An excavator's diesel stands on four feet, each floating between two rubbers. An M20 bolt runs down the middle into a steel pad. Your part goes round that bolt, so that tightening it can't crush the rubber.

From the pad up, unloaded: lower rubber 60 mm, engine foot 30 mm, upper rubber 22 mm, then a steel washer under the bolt's head. With the bolt tight, the rubbers should be squeezed by 2 mm in all. Both rubbers have a 30 mm bore. The foot's own hole is 50 mm and is lined with rubber.

Engine and pumps weigh 690 kg together; reckon with 5 g upward, about 8.5 kN at each foot. Oil, heat and damp. 400 a year.

The stack is 60 + 30 + 22 = 112 mm when free, and it should end 2 mm shorter, so the sleeve is 110 mm long. The washer lands on it and the rubber keeps the same squeeze however hard the bolt is pulled.

I saw it from S355 tube, 30 mm outside to fill the rubbers' bore, with a 4.5 mm wall. The 21 mm hole passes an M20 bolt. Square ends are what matters, since they set the length and carry the clamp load.

The section is 360 mm², so the sleeve yields at about 128 kN. A high-grade M20 bolt can pull more than that. The bolt should therefore be tightened to no more than about 100 kN, which is still over ten times the 8.5 kN that the foot can lift. Zinc plating keeps the sleeve from rusting to the bolt.

The part in OpenSCAD (millimetres):

```openscad
// Engine mount sleeve.

$fn = 96;

ENGINE_MOUNT = 60;
ENGINE_LEG = 30;
MOUNT_SLEEVE = 30;
REBOUND = 20;

bore = 21;
outside = MOUNT_SLEEVE;
length = ENGINE_MOUNT + ENGINE_LEG + REBOUND;
eps = 0.01;

module ring(bore, outside, low, high) {
    translate([0, 0, low])
        difference() {
            cylinder(d = outside, h = high - low);
            translate([0, 0, -eps])
                cylinder(d = bore, h = high - low + 2 * eps);
        }
}

ring(bore, outside, 0, length);
```
